An armour-style wristband has two flip-up handles, and each is made of two of these frames laid face to face. That comes to 20,000 frames a year, in a style that may change at short notice, so there is no money for moulds. The handle's bar turns in a rubber loop 26 mm wide, whose free bore is 4.6 mm; the handle should stay at whatever angle it is left. A push rivet with a 3 mm shank joins the two frames on their centreline, 17.2 mm from the bar's axis. People will tug the handle with about 10 N, and it should look like a piece of angular armour.

A flat shape that may soon change suits laser-cut sheet, so I use 2 mm acrylic and no bends. The bar is 3.4 mm high. Two layers make it 3.4 by 4 mm, or 5.2 mm across its corners, so the 4.6 mm loop pinches it and drags as it turns.

The opening is 26.6 mm wide, which leaves the loop 0.3 mm at each end. Treated as a simple beam, one bar carries half of the 10 N at 5 × 26.6/8 / (2 × 3.4²/6) = 4.3 MPa. The sides beside the loop are 5 mm wide.

The frame narrows towards the grip, where a 3.2 mm hole takes the rivet. It keeps 1.8 mm of sheet to the opening and 2 mm to the outer edge; these are the narrowest places and the likeliest to crack. The whole frame is 36.6 by 22.5 mm.

CAD program (FreeCAD, mm):

```python
"""Handle frame. One of a handle's two layers; the origin is the middle of its bar."""

import FreeCAD as App
import Part
from FreeCAD import Vector

SHEET = 2
RIVET_HOLE = 3.2
HANDLE_OUTLINE = [(15.6, 1.7), (18.3, -0.8), (18.3, -6.3), (16.4, -9.3), (16.4, -11.2), (11.8, -18.7), (6.5, -19.8), (4.3, -20.8)]  # one half
HANDLE_OPENING = [(13.3, -1.7), (13.3, -4.7), (7.2, -12.6), (5.3, -13.8)]
HANDLE_RIVET = -17.2


def both_halves(half, x=0.0):
    return [(x + u, v) for u, v in half] + [(x - u, v) for u, v in half[::-1]]


def plate(points):
    corners = [Vector(x, y, 0) for x, y in points]
    return Part.Face(Part.makePolygon(corners + corners[:1])).extrude(Vector(0, 0, SHEET))


frame = plate(both_halves(HANDLE_OUTLINE))
opening = plate(both_halves(HANDLE_OPENING))
rivet = Part.makeCylinder(RIVET_HOLE / 2, SHEET, Vector(0, HANDLE_RIVET, 0))

result = frame.cut(opening).cut(rivet)
Part.show(result)
```
